Between a strain-wave reducer and a robot's aluminium wrist body, whose faces are 8 mm apart, this piece passes on up to 96 N·m; 400 a year. On the reducer's face, the datum, are a Ø22 recess, eight M5 threads on Ø30 and a 4 mm dowel at radius 21. The body has a Ø44 bore and, on Ø58, sends five M5 screws through and has a blind hole, 9 mm deep, for a 6 mm dowel; a gear turns 3 mm beyond its face. Seen from the body and counted anticlockwise from the reducer's dowel, the five screws stand at 60, 120, 180, 240 and 300°, the 6 mm dowel at 150°, and the first of the reducer's evenly spaced threads at 22.5°. The piece must also hold a small shaft bearing, 16 mm outside and 5 mm wide, on the axis, and it has to fit a Ø73 room.

Everything here is concentric, so the hub is turned, then drilled from both sides. It is a Ø70 disc, 8 mm thick, with a Ø22 pilot toward the reducer and a Ø44 spigot toward the body. The spigot is 2 mm high and stays clear of the gear.

The eight reducer screws must be sunk, which leaves only 4.7 mm under their heads. An M5 of class 12.9 presses there with about 10 kN on 33 mm², or 300 MPa. Aluminium would yield; C45 holds. The heads end 0.3 mm below the spigot's face.

The body's screws come from the far side, so the disc itself is their nut, with five M5 threads through its 8 mm. The bearing sits in the pilot's end, in a seat 5.3 mm deep that leaves it 0.3 mm of axial room.

CAD program (build123d, mm):

```python
"""Wrist hub."""

import math
from functools import cache
from typing import NamedTuple
from build123d import *

PITCH = {3: 0.5, 4: 0.7, 5: 0.8, 6: 1, 8: 1.25, 10: 1.5, 12: 1.75, 14: 1, 16: 2, 20: 1.5}  # M14 and M20 are the fine threads of bulkhead unions and cable glands
CLEARANCE = {3: 3.4, 4: 4.5, 5: 5.5, 6: 6.6, 8: 9, 10: 11, 12: 13.5, 16: 18, 20: 22}
COUNTERBORE = {4: 8, 5: 9.5, 6: 11, 8: 15, 10: 18, 12: 20, 16: 40}
LEAD = 0.5  # lead-in chamfer of seats, spigots and shaft ends
SLIP = 0.04  # a spigot is so much under its seat
SEAT_PLAY = 0.012
FLOAT = 0.3  # axial room of a bearing's outer ring
X, Y, Z = Vector(1, 0, 0), Vector(0, 1, 0), Vector(0, 0, 1)


class Holes(NamedTuple):
    """Like holes that go down from a face. A counterbore stands on that face, sink high."""
    face: Plane
    spots: list
    d: float
    depth: float
    kind: str = "drilled"
    through: bool = True
    screw: int = 0
    sink: float = 0
    pitch: float = 0
    passage: float = 0  # how deep the drill of a port goes


class Turned(NamedTuple):
    """A round piece along Z: (diameter, z) points of its outside and of its bore."""
    outside: list
    inside: list = []
    mouths: tuple = ()  # radii of the bore's first and last stretch, if these are arcs


def face(way, at, x=0, y=0, z=0):
    """The plane that looks along an axis and crosses it at that coordinate."""
    origin = Vector(x, y, z) + Vector(*(abs(v) for v in way)) * at
    return Plane(origin, x_dir=Y if way.X else X, z_dir=way)


def polar(radius, angle):
    return radius * math.cos(math.radians(angle)), radius * math.sin(math.radians(angle))


def circle(d, count, first=None):
    """Evenly spaced spots, the first half a pitch off the X axis."""
    return [polar(d / 2, (180 / count if first is None else first) + 360 * k / count) for k in range(count)]


def tapped(plane, spots, screw, depth, through=False, pitch=None):
    return Holes(plane, spots, screw, depth, "tapped", through, screw, pitch=pitch or PITCH[screw])


def clear(plane, spots, screw, depth, sink=0):
    return Holes(plane, spots, CLEARANCE[screw], depth, screw=screw, sink=sink)


def reamed(plane, spots, d, depth, through=True):
    return Holes(plane, spots, d, depth, "reamed", through)


def steps(start, *lands):
    """Points of a stepped profile: each land is (diameter, the z where it ends)."""
    begins = [start, *(end for _, end in lands)]
    return [point for (d, end), begin in zip(lands, begins) for point in ((d, begin), (d, end))]


BEARINGS = {"688": (8, 16, 5), "6803": (17, 26, 5), "6808": (40, 52, 7), "6809": (45, 58, 7), "6810": (50, 65, 7), "6814": (70, 90, 10)}
CORD_GROOVE = (1.5, 2.7)
WAVE_PILOT = 22
WAVE_OUT_BOLTS = circle(30, 8)
WAVE_DOWEL = [(21, 0)]


def bearing_bore(size):
    return BEARINGS[size][1] + SEAT_PLAY


WRIST_BORE = 44
HUB_THICK = 8
HUB_SPOTS = circle(58, 6, 0)[1:]
HUB_DOWEL = circle(58, 1, 150)
WRIST_HUB = Turned(steps(-2, (WAVE_PILOT - SLIP, 0), (70, HUB_THICK), (WRIST_BORE - SLIP, HUB_THICK + 2)), steps(-2, (bearing_bore("688"), 3 + FLOAT), (13, HUB_THICK + 2)))
HUB = {
    "screws": clear(face(Z, 4.7), WAVE_OUT_BOLTS, 5, 4.7, 5.3),
    "taps": tapped(face(Z, HUB_THICK), HUB_SPOTS, 5, HUB_THICK, True),
    "body dowel": reamed(face(Z, HUB_THICK), HUB_DOWEL, 6, HUB_THICK),
    "reducer dowel": reamed(face(-Z, 0), WAVE_DOWEL, 4, 4.5, False),
}


def even(rows, count):
    """Rows at even steps, on curves that pass through the given ones and never overshoot them."""
    spans = [math.hypot(b[0] - a[0], max(abs(v - u) for u, v in zip(a[1:], b[1:]))) for a, b in zip(rows, rows[1:])]
    rates = [[(v - u) / h for u, v in zip(a, b)] for a, b, h in zip(rows, rows[1:], spans)]
    slopes = [rates[0], *([2 * p * q / (p + q) if p * q > 0 else 0 for p, q in zip(a, b)] for a, b in zip(rates, rates[1:])), rates[-1]]
    out = []
    for i in range(count):
        s, k = i * sum(spans) / (count - 1), 0
        while k < len(spans) - 1 and s > spans[k]:
            s, k = s - spans[k], k + 1
        t, h = s / spans[k], spans[k]
        out.append([(1 + 2 * t) * (1 - t) ** 2 * a + t * (1 - t) ** 2 * h * p + t * t * (3 - 2 * t) * b + t * t * (t - 1) * h * q for a, b, p, q in zip(rows[k], rows[k + 1], slopes[k], slopes[k + 1])])
    return out


def rounded(corners, radius, plane=Plane.XY):
    """The sketch that lies within radius of a point, a line or a convex polygon."""
    with BuildSketch(plane) as sketch:
        if len(corners) == 1:
            with Locations(*corners):
                Circle(radius)
        elif len(corners) == 2:
            SlotCenterPoint((Vector(corners[0]) + Vector(corners[1])) / 2, corners[0], 2 * radius)
        else:
            Polygon(*corners, align=None)
            offset(amount=radius)
    return sketch.sketch


def broken(points, side):
    """A profile with a lead-in on each outer corner but those of a ring's groove; side is 1 outside and -1 in a bore."""
    closed = [(points[0][0] - side * 9, points[0][1]), *points, (points[-1][0] - side * 9, points[-1][1])]
    grooved = {z for a, b, c, d in zip(points, points[1:], points[2:], points[3:]) if side > 0 and a[0] == d[0] > b[0] and c[1] - b[1] <= CORD_GROOVE[1] for z in (b[1], c[1])}
    out = []
    for before, (d, z), after in zip(closed, closed[1:], closed[2:]):
        if z in grooved:
            out.append((d, z))
        elif d and before[1] == z and side * (d - before[0]) > 3 * LEAD:
            out += [(d - side * 2 * LEAD, z), (d, z + LEAD)]
        elif d and after[1] == z and side * (d - after[0]) > 3 * LEAD:
            out += [(d, z - LEAD), (d - side * 2 * LEAD, z)]
        else:
            out.append((d, z))
    return out


def spin(outside, inside=(), at=Plane.XY, smooth=False, mode=Mode.ADD, arc=360):
    """Revolves (diameter, z) points about the Z of a plane."""
    outer = [(d / 2, z) for d, z in outside]
    inner = [(d / 2, z) for d, z in inside] or [(0, outer[0][1]), (0, outer[-1][1])]
    with BuildSketch(Plane(at.origin, x_dir=at.x_dir, z_dir=-at.y_dir)) as half:
        with BuildLine():
            Spline(*map(tuple, even(outer, 14))) if smooth else Polyline(*outer)
            Polyline(outer[-1], *inner[::-1], outer[0])
        make_face()
    revolve(half.sketch, Axis(at.origin, at.z_dir), arc, mode=mode)


def turn(shape):
    spin(broken(shape.outside, 1), shape.inside and broken(shape.inside, -1))


def drilled_depth(holes):
    """How deep the drill's full diameter goes in a blind hole."""
    return holes.passage or holes.depth + (2 * holes.pitch or 1)


@cache
def hole_tool(*sizes):
    d, depth, kind, through, screw, sink, pitch, _ = sizes
    profile = steps(-depth - through * 0.01, (d, 0))
    if not through:
        core, end = d - (pitch or 0.2 * (kind == "reamed")), drilled_depth(Holes(None, None, *sizes))
        profile = [(0.2, -end - 0.3 * core), *steps(-end, (core, -depth)), *profile[core == d:]]
    elif kind == "tapped":
        profile = steps(-depth - 1, (d, 0))
    with BuildPart() as tool:
        spin(profile + (steps(0, (COUNTERBORE[screw], sink)) if sink else []))
    return tool.solid()


def machine(*features):
    """Cuts seats, pockets and holes out of the part that is being built."""
    for feature in features:
        if isinstance(feature, Holes):
            add([hole_tool(*feature[2:]).moved(feature.face.location * Pos(*spot)) for spot in feature.spots], mode=Mode.SUBTRACT)
        elif feature.lead:
            d, depth, lead = 2 * feature.radius, feature.depth, feature.lead
            spin([(d, 0), (d, depth - lead), (d + 2 * lead, depth)], at=feature.floor, mode=Mode.SUBTRACT)
        else:
            extrude(rounded(feature.corners, feature.radius, feature.floor), feature.depth, dir=feature.floor.z_dir, mode=Mode.SUBTRACT)


def turned_piece(shape, *features):
    with BuildPart() as piece:
        turn(shape)
        machine(*features)
    return piece.part


result = turned_piece(WRIST_HUB, *HUB.values())
```
